- Carries a gear rack at the right height inside the bed of a linear axis. Datum: centre line and underside of that bed.
- It stands on a milled seat at z = 18, y = 30 to 52, against a shoulder at y = 52 that is 12 high.
- The rack, 24 × 24 and 3700 long in four segments, needs its underside at z = 55 and its back at y = 45.
- M6 screws come down through the rack at y = 37, every 125, 30 in all, into threads in the bed. Each segment must be free to shift slightly while its joint is set.
- Tooth forces at peak: 2442 N along, 943 N towards +y, 866 N up or down.
- The pinion's tips reach y = 25 and z = 54. Guide blocks pass above z = 59 from y = 46 outward.
- Bed length between its end plates: 3735.
- 300 a year.

A flat bar of 6063-T6, sawn and milled on all its working faces, is enough: the load is mostly clamping, and the section is solid. It is 22 deep and fills the seat from y = 30 to the shoulder. Its front therefore stands 5 behind the pinion's tips, which dip 1 below the rack.

The rack's seat is at z = 55. Behind it a shoulder 3 high takes the 943 N that pushes the rack back. The shoulder can't be much higher, since the guide blocks pass only 1 above it.

The bar's holes are 7 wide for M6, so that the screws pass freely to their threads in the bed. The play for setting joints is in the rack's own holes, which are 7 wide too. Friction under the screws carries the thrust, so there are no dowels. A 0.5 chamfer on the lower back edge keeps the bar out of the bed's inner corner. At 3720 long, it reaches past the rack at both ends and stops 7.5 short of each end plate.

The model, in build123d:

```python
"""Rack bed. Built where it lies on the base, which is the linear axis's own bed, with its back against the base's shoulder; x starts at the base's end."""

from build123d import *

STROKE = 3300
OVERTRAVEL = 10  # from each end of the stroke to its bumpers
TRAVEL = STROKE + 2 * OVERTRAVEL
LEAD_IN = 0.5  # chamfer on the lower back edge
CARRIAGE_L = 385
BUMPER_L = 15
BASE_L = TRAVEL + CARRIAGE_L + 2 * BUMPER_L
FOOT_Y = 52
LEDGE_Y, LEDGE_Z = 30, 18  # the rack bed's seat
RACK_L, RACK_COUNT, SHORT_RACK_L = 1000, 3, 700
RACK_X = (BASE_L - RACK_COUNT * RACK_L - SHORT_RACK_L) / 2
RACK_BACK_Y, RACK_Z = 45, 55
RACK_HOLE_PITCH, RACK_HOLE_BACK, RACK_HOLE_D = 125, 8, 7
BED_L, BED_SHOULDER_H = 3720, 3
RACKS = [(RACK_X + k * RACK_L, RACK_L if k < RACK_COUNT else SHORT_RACK_L) for k in range(RACK_COUNT + 1)]


def rack_screw_xs(length):
    return [RACK_HOLE_PITCH * (k + 0.5) for k in range(round(length / RACK_HOLE_PITCH))]


RACK_SCREWS = [(start + x, RACK_BACK_Y - RACK_HOLE_BACK) for start, length in RACKS for x in rack_screw_xs(length)]

with BuildPart() as bed:
    with BuildSketch(Plane.YZ.offset(BASE_L / 2)) as section:
        with Locations((LEDGE_Y, LEDGE_Z)):
            Rectangle(FOOT_Y - LEDGE_Y, RACK_Z + BED_SHOULDER_H - LEDGE_Z, align=Align.MIN)
        with Locations((LEDGE_Y, RACK_Z)):  # seat and shoulder for the rack
            Rectangle(RACK_BACK_Y - LEDGE_Y, BED_SHOULDER_H, align=Align.MIN, mode=Mode.SUBTRACT)
        chamfer(section.vertices().sort_by_distance((FOOT_Y, LEDGE_Z))[0], LEAD_IN)
    extrude(amount=BED_L / 2, both=True)
    with Locations(*[(x, y, RACK_Z) for x, y in RACK_SCREWS]):
        Hole(RACK_HOLE_D / 2, RACK_Z - LEDGE_Z)

result = bed.part
```
